I need the upper housing of a helicopter servo, closing the gears and carrying the mount. Measure from the body's centre, z from the servo's base; gear axes lie on x=0.

It lands at z=24.2 on a 20x40 mm case whose lip is inset 1.2 and 0.8 high; a 0.6 mm rubber ring in a groove round its rim seals against this piece's flat face. Four 2 mm self-forming screws come up at (±7.3, ±17.3) to z=29.7. The helicopter frame touches at z=26.4, with screws on 9.5 x 48.3 in rubber grommets, neck 4.4.

At y=9.5: a 6x12x3 bearing, underside z=32.35, 390 N sideways at stall; a 5.8x0.7 ring above it on the 5.99 shaft; a horn hub turning from z=37.9 up. Pin bushes, shank turned to 3.23x1.4 and then raised by a knurl, seat at z=32.55, at y=-1.1 and -10.1. Wheels: Ø16.5 at y=9.5 up to z=29.7, Ø14.2 at y=-1.1 up to z=32.15, Ø14.8 at y=-10.1 up to z=25.6, with its hub Ø9.6 up to z=29.1 and its pinion Ø5 up to z=32.15. Give a 15.4x10.1 label a place. Oil and vibration; 20,000 a year.

The bearing load has to reach the frame through this piece, so bearing seat and flanges belong in one moulding. PA6-GF30 is stiff enough and light.

The seat is 11.95 mm across, 0.05 tight on the outer ring, in a housing with 1.2 mm round it. A cross rib 2.4 mm wide ties it to both side walls. The roof is relieved by 0.1 over the inner ring so that it turns freely. Behind it the shaft ring lies in a 7.05 mm gland, shut in by the bearing.

The flanges are 2.3 mm thick, with a 0.7 fillet and a central rib at the root, where the rod's tipping load bends them. Their slots are open, with mouths of 2.4 mm, narrower than the 4.4 necks, so the grommets press in and stay.

The roof steps down from 36.6 mm over the shaft to a pad at 35.9 over the other two axes, then to 31.9 over the far end, where only the low rim of the Ø14.8 wheel reaches. Screw pilots are 1.65 mm for 2 mm screws. The label lies 0.35 deep, out of the way of fingers.

CAD program (CadQuery, mm):

```python
"""Top case."""

import math
import cadquery as cq

WIDTH, LENGTH, HEIGHT = 20.0, 40.0, 36.6
CORNER_R, WALL = 1.5, 1.2
DRAFT, DEEP_DRAFT, TOP_DRAFT = 1.0, 0.5, 2.0
UPPER_SEAM = 24.2
SHOULDER_Z, RIDGE_Z, SHOULDER_R = 31.9, 35.1, 0.9
RAMP_FOOT_Y, RAMP_HEAD_Y, RIDGE_END_Y, RAMP_R = -14.5, -1.0, 16.5, 4.0
EDGE_R = 0.3
SEAM_BREAK = 0.15
LEAD_IN = 0.3
PAD_Z, PAD_W, PAD_BACK_Y, PAD_FRONT_Y, PAD_FOOT_Y = 35.9, 17.2, -1.3, -13.6, -15.6
PIN_BOSS_R, PLATE_NOTCH_R, PAD_BLEND_R = 2.3, 2.95, 0.4
PLATE_Z, PLATE_FRONT_Y, PLATE_BACK_Y = 36.1, -0.2, 16.6
SHAFT_BOSS_D, SHAFT_HOLE_D = 12.6, 6.2
LABEL_W = 15.7
LABEL_L = 10.4
LABEL_Y = -7.7
LABEL_DEPTH = 0.35
FLANGE_W, FLANGE_SPAN, FLANGE_Z, FLANGE_T, FLANGE_R = 17.0, 53.4, 26.4, 2.3, 1.0
SLOT_PITCH_X, SLOT_PITCH_Y, SLOT_D, SLOT_MOUTH = 9.5, 48.3, 4.4, 2.4
RIB_W, RIB_H, RIB_END_Y, FLANGE_FILLET = 2.3, 1.1, 24.1, 0.7
SCREW_X, SCREW_Y = 7.3, 17.3
SCREW_HOLE_D = 2.1
SCREW_PILOT_D = 1.65
SCREW_PILOT_Z = 30.8
CORNER_BOSS_R = 2.0
LIP_INSET = 1.2
LIP_PLAY = 0.05
DECK_Z = 22.1
# Gears: module, teeth
MOTOR_PINION, WHEEL_1 = (0.3, 10), (0.3, 50)
PINION_3, OUTPUT_WHEEL = (0.4, 13), (0.4, 40)
END_FLOAT, OUTPUT_FLOAT = 0.1, 0.15  # at each end of a compound gear, and under the upper bearing
OUTPUT_Y = 9.5
MIDDLE_Y = OUTPUT_Y - PINION_3[0] * (PINION_3[1] + OUTPUT_WHEEL[1]) / 2
MOTOR_Y = MIDDLE_Y - MOTOR_PINION[0] * (MOTOR_PINION[1] + WHEEL_1[1]) / 2
PINION_1_L = 3.2
PINION_3_L = 6.35
BUSH_D = 3.2
BUSH_L = 1.4
BUSH_FLANGE_T = 0.3
BUSH_BOSS_R = 2.45
GEAR_1_Z = DECK_Z + BUSH_FLANGE_T + END_FLOAT
GEAR_3_Z = GEAR_1_Z + PINION_1_L + END_FLOAT
UPPER_BUSH_Z = GEAR_3_Z + PINION_3_L + END_FLOAT + BUSH_FLANGE_T
OUTPUT_Z = 25.9
EDGE = 0.15  # lead-in at the mouths of the bush holes
UPPER_BEARING_OUTSIDE, UPPER_BEARING_WIDTH = 12, 3
SEAT_PRESS = 0.05
UPPER_SEAT_D = UPPER_BEARING_OUTSIDE - SEAT_PRESS
ROOF_RELIEF_D, ROOF_RELIEF = 10.4, 0.1
COLLAR_TOP = 6.3
GLAND_D = 7.05
GLAND_L = 0.85
GLAND_LEAD_L, GLAND_LEAD_ANGLE, GLAND_EDGE_R = 0.3, 20, 0.1  # ISO 3601-2 lead-in, wider at its mouth than the free ring
UPPER_BEARING_Z = OUTPUT_Z + COLLAR_TOP + OUTPUT_FLOAT
ROOF_Z = UPPER_BEARING_Z + UPPER_BEARING_WIDTH


def level(z):
    return cq.Workplane("XY", origin=(0, 0, z))


def lean(height, angle):
    """How far a drafted wall moves over that height."""
    return height * math.tan(math.radians(angle))


def cylinder(radius, height, x, y, z):
    return cq.Solid.makeCylinder(radius, height, cq.Vector(x, y, z))


def cone(foot_r, top_r, height, x, y, z):
    return cq.Solid.makeCone(foot_r, top_r, height, cq.Vector(x, y, z))


def pad_plan(z, width, front_y, back_y, radius):
    return (
        cq.Sketch()
        .rect(width, back_y - front_y)
        .vertices()
        .fillet(radius)
        .moved(cq.Location(cq.Vector(0, (front_y + back_y) / 2, z)))
    )


def case_plan(z, inset=0.0):
    """The case's outline, set in by inset."""
    end = LENGTH / 2 - inset
    return pad_plan(z, WIDTH - 2 * inset, -end, end, max(CORNER_R - inset, 0.3))


def drawn(plan, height, angle):
    """A level sketch drawn up, or down if the height is negative, with all its walls leaning in by the angle."""
    return cq.Workplane("XY").placeSketch(plan).extrude(height, taper=angle)


def side_profile(inset, foot_z):
    """The top case from the side: a low shoulder over the motor that climbs to a ridge over the output."""
    end = LENGTH / 2 + 1
    fall = (RIDGE_Z - SHOULDER_Z) * (end - RIDGE_END_Y) / (LENGTH / 2 - RIDGE_END_Y)
    knee = RIDGE_END_Y - inset / 3
    points = [
        (-end, foot_z),
        (end, foot_z),
        (end - inset / 3, RIDGE_Z - fall - inset),
        (knee, RIDGE_Z - inset),
        (RAMP_HEAD_Y, RIDGE_Z - inset),
        (RAMP_FOOT_Y, SHOULDER_Z - inset),
        (-end, SHOULDER_Z - inset),
    ]
    return (
        cq.Workplane("YZ")
        .polyline(points)
        .close()
        .extrude(WIDTH, both=True)
        .edges("|X")
        .filter(lambda e: abs(e.Center().y) < LENGTH / 2 - 1)
        .fillet(RAMP_R)
    )


def gland():
    """The room over the upper bearing, from z = 0: a relief for its inner ring, then the shaft ring's lead-in and bore."""
    mouth = (GLAND_D / 2 + lean(GLAND_LEAD_L, GLAND_LEAD_ANGLE), ROOF_RELIEF)
    throat = (GLAND_D / 2, ROOF_RELIEF + GLAND_LEAD_L)
    return (
        cq.Workplane("XZ")
        .polyline([(0, 0), (ROOF_RELIEF_D / 2, 0), (ROOF_RELIEF_D / 2, ROOF_RELIEF), mouth, throat,
                   (GLAND_D / 2, GLAND_L), (0, GLAND_L)])
        .close()
        .revolve(360, (0, 0, 0), (0, 1, 0))
        .edges("%CIRCLE")
        .filter(lambda e: e.radius() < ROOF_RELIEF_D / 2 - 0.1 and e.Center().z < GLAND_L - 0.1)
        .fillet(GLAND_EDGE_R)
    )


def shared_edges(body, *parts):
    """The edges of a fused body that run where its parts meet."""
    def shared(edge):
        middle = cq.Vertex.makeVertex(*edge.positionAt(0.5).toTuple())
        return all(middle.distance(part.val()) < 0.001 for part in parts)

    return body.edges().filter(shared)


pad_slope = (PAD_FRONT_Y - PAD_FOOT_Y) / (PAD_Z - SHOULDER_Z)
pad_ceiling = PAD_Z - LABEL_DEPTH - WALL

# Shell, parted under the flanges
case = drawn(case_plan(FLANGE_Z), HEIGHT - FLANGE_Z, TOP_DRAFT).intersect(side_profile(0, UPPER_SEAM))
case = (
    case.edges()
    .filter(lambda e: e.Center().z > SHOULDER_Z - 0.5
            and (abs(e.Center().x) > 1 or abs(e.Center().y) > LENGTH / 2 - 1))
    .fillet(SHOULDER_R)
)
case = case.union(drawn(case_plan(FLANGE_Z), UPPER_SEAM - FLANGE_Z, DEEP_DRAFT))
case = case.faces("<Z").edges().chamfer(SEAM_BREAK)

# Label pad, with the boss over the middle pin
pad = (
    cq.Workplane("XY")
    .placeSketch(
        pad_plan(SHOULDER_Z - 1, PAD_W + 0.3, PAD_FOOT_Y - pad_slope, PAD_BACK_Y + 0.15, 1.0),
        pad_plan(PAD_Z, PAD_W, PAD_FRONT_Y, PAD_BACK_Y, 0.8),
    )
    .loft()
)
case = shared_edges(case.union(pad), case, pad).fillet(PAD_BLEND_R)
case = case.union(cone(PIN_BOSS_R + 0.15, PIN_BOSS_R, 1.5, 0, MIDDLE_Y, PAD_Z - 1.5))
case = case.faces(">Z").edges().fillet(EDGE_R)

# Plate under the horn
plate_foot = RIDGE_Z - 0.6
plate_h = PLATE_Z - plate_foot
plate = drawn(
    pad_plan(plate_foot, PAD_W + 0.3, PLATE_FRONT_Y - 0.15, PLATE_BACK_Y + 0.15, 1.1), plate_h, 3 * DRAFT
).cut(cone(PLATE_NOTCH_R - 0.1, PLATE_NOTCH_R - 0.1 + lean(plate_h, 3 * DRAFT), plate_h, 0, MIDDLE_Y, plate_foot))
case = case.union(plate).faces(">Z").edges().fillet(EDGE_R)
case = case.union(cone(SHAFT_BOSS_D / 2 + 0.4, SHAFT_BOSS_D / 2, HEIGHT - PLATE_Z, 0, OUTPUT_Y, PLATE_Z))
case = case.cut(
    drawn(pad_plan(PAD_Z, LABEL_W, LABEL_Y - LABEL_L / 2, LABEL_Y + LABEL_L / 2, 0.3), -LABEL_DEPTH, DRAFT)
)

# Mounting flanges, their root fillets and ribs
flange_top = FLANGE_Z + FLANGE_T
case = case.union(
    drawn(pad_plan(FLANGE_Z, FLANGE_W, -FLANGE_SPAN / 2, FLANGE_SPAN / 2, FLANGE_R), FLANGE_T, DRAFT)
)
case = (
    case.edges("|X")
    .filter(lambda e: abs(e.Center().z - flange_top) < 0.01 and abs(e.Center().y) < LENGTH / 2)
    .fillet(FLANGE_FILLET)
)
case = case.union(level(flange_top).slot2D(2 * RIB_END_Y, RIB_W, 90).extrude(RIB_H, taper=3 * DRAFT))
case = (
    case.edges()
    .filter(lambda e: abs(e.Center().z - flange_top - RIB_H) < 0.01 and abs(e.Center().y) > LENGTH / 2)
    .fillet(EDGE_R)
)
slots = (
    level(FLANGE_Z)
    .rarray(SLOT_PITCH_X, SLOT_PITCH_Y, 2, 2)
    .circle(SLOT_D / 2)
    .extrude(FLANGE_T + FLANGE_FILLET, taper=-DRAFT)
    .rarray(SLOT_PITCH_X, FLANGE_SPAN, 2, 2)
    .rect(SLOT_MOUTH, FLANGE_SPAN - SLOT_PITCH_Y)
    .extrude(FLANGE_T + FLANGE_FILLET, taper=-DRAFT)
)
case = case.cut(slots)

# Gear room
corner_bosses = (
    cq.Sketch()
    .rarray(2 * (SCREW_X + WALL), 2 * (SCREW_Y + WALL), 2, 2)
    .rect(2 * (CORNER_BOSS_R + WALL), 2 * (CORNER_BOSS_R + WALL))
    .reset()
    .vertices()
    .fillet(CORNER_BOSS_R)
    .moved(cq.Location(cq.Vector(0, 0, UPPER_SEAM)))
)
inner_w, low = PAD_W - 2 * WALL, SHOULDER_Z - WALL - 0.5
front = PAD_FRONT_Y + 1.1 * WALL
pad_room = (
    cq.Workplane("XY")
    .placeSketch(
        pad_plan(low, inner_w + 0.3, front - pad_slope * (PAD_Z - low), PLATE_BACK_Y - WALL, 0.5),
        pad_plan(pad_ceiling, inner_w, front - pad_slope * (PAD_Z - pad_ceiling), PLATE_BACK_Y - WALL - 0.1, 0.5),
    )
    .loft()
)
room = (
    drawn(case_plan(UPPER_SEAM, LIP_INSET - LIP_PLAY), HEIGHT - UPPER_SEAM, DRAFT)
    .cut(drawn(corner_bosses, HEIGHT - UPPER_SEAM, -DRAFT))
    .intersect(side_profile(WALL, UPPER_SEAM))
    .union(pad_room)
)
case = case.cut(room)

# Bearing housing, tied to the walls, and bush bosses
boss_root = RIDGE_Z - WALL / 2
boss_h = UPPER_BUSH_Z - boss_root
bosses = (
    level(boss_root)
    .pushPoints([(0, OUTPUT_Y)])
    .circle(UPPER_BEARING_OUTSIDE / 2 + WALL)
    .extrude(boss_h, taper=DRAFT)
    .pushPoints([(0, MIDDLE_Y), (0, MOTOR_Y)])
    .circle(BUSH_BOSS_R)
    .extrude(boss_h, taper=DRAFT)
    .pushPoints([(0, (OUTPUT_Y + MOTOR_Y) / 2)])
    .rect(WALL, OUTPUT_Y - MOTOR_Y)
    .extrude(boss_h, taper=DRAFT)
    .pushPoints([(0, OUTPUT_Y)])
    .rect(WIDTH - 2 * WALL + 0.6, 2 * WALL)
    .extrude(boss_h, taper=DRAFT)
)
case = case.union(bosses)

# Bearing seat, relieved over the inner ring, the shaft ring's gland, and holes
case = (
    case.cut(cylinder(UPPER_SEAT_D / 2, ROOF_Z - UPPER_BUSH_Z, 0, OUTPUT_Y, UPPER_BUSH_Z))
    .cut(gland().translate((0, OUTPUT_Y, ROOF_Z)))
    .cut(cylinder(SHAFT_HOLE_D / 2, HEIGHT - ROOF_Z, 0, OUTPUT_Y, ROOF_Z))
    .cut(cone(UPPER_SEAT_D / 2 + LEAD_IN, UPPER_SEAT_D / 2, LEAD_IN, 0, OUTPUT_Y, UPPER_BUSH_Z))
)
for y in (MIDDLE_Y, MOTOR_Y):
    case = case.cut(cylinder(BUSH_D / 2, BUSH_L, 0, y, UPPER_BUSH_Z))
    case = case.cut(cone(BUSH_D / 2 + EDGE, BUSH_D / 2, EDGE, 0, y, UPPER_BUSH_Z))
for x in (-SCREW_X, SCREW_X):
    for y in (-SCREW_Y, SCREW_Y):
        case = case.cut(cylinder(SCREW_PILOT_D / 2, SCREW_PILOT_Z - UPPER_SEAM, x, y, UPPER_SEAM))
        case = case.cut(cone(SCREW_HOLE_D / 2, SCREW_PILOT_D / 2, 0.5, x, y, UPPER_SEAM))

result = case
```
